- Job: break up the jets from a fan before they reach a HEPA filter, and stop fingers from reaching the wheel when the filter is out.
- Datum: centre of the part's upper plane; x along, y across.
- It fits in a window 370 mm long (x ±185) and 450 mm wide. The window's two edges along x are upright flanges, level with the datum plane at their top, with M4 threads at x ±165, 16 mm down.
- The filter's seat lies 32 mm below the datum plane; nothing may reach it.
- The fan wheel turns 74 mm above, at up to 1500 rpm (25 Hz).
- Air: 365 m³/h downward.
- One person on a step takes it out from below to reach the motor's plugs.
- 1200 a year, used at 0 to 40 °C.

Air must pass and fingers must not, so the plate has 72 slots of 100 × 8 mm; a test finger is 12 mm thick. They open 0.057 m², and the air goes through at 0.101 / 0.057 = 1.8 m/s. Bars 8 mm wide remain between the rows.

It is a pan of 1.5 mm aluminium 5052-H32, laser-cut and folded. At about 0.14 m² × 1.5 mm × 2680 kg/m³ = 0.56 kg, it is easy to hold overhead with one hand while the other works the screws.

All four edges fold down. The two along x are 25 mm deep: they take the screws 16 mm down, where an angled key reaches them from below, and end 7 mm above the filter's seat. The two along y are 20 mm. At 366 mm long, the pan has 2 mm free at each end. At 450 mm wide it would have no play between the window's flanges, and a pan folded slightly over size would jam there. So it is 449 mm wide, which leaves 0.5 mm at each side for the screws to draw shut.

The folds also stiffen the slotted plate. I estimate its lowest mode at 44 Hz, above the fan's 25 Hz; that is still to be tested.

CAD program (build123d, mm):

```python
"""Air spreader. Evens the flow and keeps fingers from the fan; lowest mode estimated at 44 Hz; comes out by the window"""

from build123d import *

MEDIUM = 1.5
OUTLET_W = 450
CLEAR = {3: 3.4, 4: 4.5, 5: 5.5, 6: 6.6}
SPREADER_L = 366
SPREADER_W = OUTLET_W - 1  # 0.5 of play at each side, which the screws draw shut
SPREADER_H = 25
SPREADER_HOLE = 16
SPREADER_PITCH = 330
SLOT_L, SLOT_W, SLOT_PITCH, SLOTS = 100, 8, (114, 16), (3, 24)
UNDER = (Align.CENTER, Align.CENTER, Align.MAX)
BOTH = (-1, 1)


def flange(corner, out, up, length, height, t, wing=0):
    """A square bend and its leg, about the middle of the outer corner line; wings close a box's corner."""
    plane = Plane(corner, x_dir=out, z_dir=Vector(out).cross(Vector(up)))
    with BuildPart() as bent:
        with BuildSketch(plane), Locations((-2 * t, 2 * t)):
            Circle(2 * t)
            Circle(t, mode=Mode.SUBTRACT)
            Rectangle(2 * t, 2 * t, align=(Align.MIN, Align.MAX), mode=Mode.INTERSECT)
        extrude(amount=length / 2, both=True)
        with BuildSketch(plane), Locations((-t, 2 * t)):
            Rectangle(t, height - 2 * t, align=Align.MIN)
        extrude(amount=length / 2 + wing, both=True)
    return bent.part


def punches(places, d):
    """What a hole takes out of the sheet at each fastener's place."""
    with BuildPart() as tools, Locations(*places):
        Cylinder(d / 2, 10)
    return tools.part


def facing(point, normal, x_dir=None):
    return Plane(point, x_dir=x_dir, z_dir=normal).location


SPREADER_HOLES = [facing((i * SPREADER_PITCH / 2, j * (SPREADER_W / 2 - MEDIUM), -SPREADER_HOLE), (0, -j, 0)) for j in BOTH for i in BOTH]


def pan(length, width, side, end, t):
    """Its top lies on z = 0, and its four edges are folded down."""
    with BuildPart() as piece:
        Box(length - 4 * t, width - 4 * t, t, align=UNDER)
        for s in BOTH:
            add(flange((0, s * width / 2, 0), (0, s, 0), (0, 0, -1), length - 4 * t, side, t))
            add(flange((s * length / 2, 0, 0), (s, 0, 0), (0, 0, -1), width - 4 * t, end, t))
    return piece.part


with BuildPart() as spreader:
    add(pan(SPREADER_L, SPREADER_W, SPREADER_H, 20, MEDIUM))
    with BuildSketch(), GridLocations(*SLOT_PITCH, *SLOTS):
        SlotOverall(SLOT_L, SLOT_W)
    extrude(amount=-MEDIUM, mode=Mode.SUBTRACT)
    add(punches(SPREADER_HOLES, CLEAR[4]), mode=Mode.SUBTRACT)

result = spreader.part
```
